Design the foot that presses up against the underside of a table tennis table and keeps a hanging robot upright. The user sets it by hand, without tools.

It stands on the end of a vertical steel tube, 15 mm across and 1.2 mm in the wall, with an M6 threaded insert in its mouth, whose rim stands 0.8 mm proud. The tube is straight for 23 mm below its end, then bends on a 27 mm radius. Measured from the tube's end, the pad's face must go from 8 mm above it (25 mm table top) to 38 mm above it (fully raised). No thread may show at any setting.

Load: 58 N in play, about 115 N if someone shoves the robot. The table's paint must not be marked. We need 20,000 a year.

A soft face and a strong thread call for two materials, so TPE is injection moulded over an M6 x 40 bolt. The bolt's hexagon, buried 1.5 mm under the face, keeps the pad from turning on it.

The pad is 31 mm across. Inside its rounded edge the face is flat over 27 mm, 573 mm², but only the bolt's hexagon, 87 mm², backs the soft TPE. Even if all of the 115 N went through the TPE over the hexagon, it would press on the table with 1.3 MPa, which is still little for a painted board under 1.5 mm of rubber. Its edge is also the grip for setting the height.

A 21 mm sleeve runs down to 38 mm below the face. Fully raised, the face stands 38 mm above the tube, so the sleeve ends level with the tube's end, laps 0.8 mm over the insert's rim and hides all of the thread. A sleeve 1 mm shorter would stop 0.2 mm above the rim and leave that much of the thread in sight. About 8 mm of bolt stays engaged when the pad is fully raised. Fully lowered, the sleeve passes over the tube and some 7 mm into its bend. Its bore therefore widens from 15.8 mm at the top to 18.2 mm at the mouth, which clears the bend by 0.3 mm. The bolt's end then stands 14.6 mm inside the bend and clears the tube's inner wall by only 0.2 mm. A tube that flattens more than that in bending would stop the pad short of its lowest setting, so the first bent tubes must be tried with a pad screwed right down.

The model, in CadQuery:

```python
"""Arm pad. Its origin is the middle of its face. It is moulded over an M6 bolt, and screws down until the robot hangs upright on a top of 12 to 25."""

import math
import cadquery as cq

ARM_D = 15
ARM_END = 310
PAD_D, PAD_TOP, PAD_SLEEVE_D = 31, 348, 21
PAD_H = PAD_TOP - ARM_END  # fully raised, the sleeve still laps over the rim of the tube's insert
PAD_STUD_Z, PAD_STUD_L = 5.5, 40  # from the pad's face to the underside of the stud's head; its length


def make_pad_stud():
    """ISO 4017 M6."""
    underside = cq.Workplane("XY", origin=(0, 0, -PAD_STUD_Z))
    head = underside.polygon(6, 2 * 10 / math.sqrt(3)).extrude(4)
    shank = underside.circle(3).extrude(-PAD_STUD_L)
    return head.union(shank)


bore, r, floor = ARM_D / 2 + 0.4, PAD_SLEEVE_D / 2, -PAD_STUD_Z - 1
pad = (
    cq.Workplane("XZ")
    .polyline([
        (0, 0), (PAD_D / 2, 0), (PAD_D / 2, -5), (r + 0.2, -5.5),
        (r - 0.2, -PAD_H), (bore + 1.2, -PAD_H), (bore, floor), (0, floor),
    ])
    .close()
    .revolve(360, (0, 0, 0), (0, 1, 0))
)
pad = pad.faces(">Z").edges().fillet(2)
# the flange's lower rim and its corner with the sleeve
pad = pad.edges(cq.selectors.BoxSelector((-1, -1, -5.6), (1, 1, -4.9))).fillet(1)
# the sleeve's outer rim
pad = pad.faces("<Z").edges(cq.selectors.RadiusNthSelector(-1)).fillet(0.4)

result = pad.cut(make_pad_stud())
```
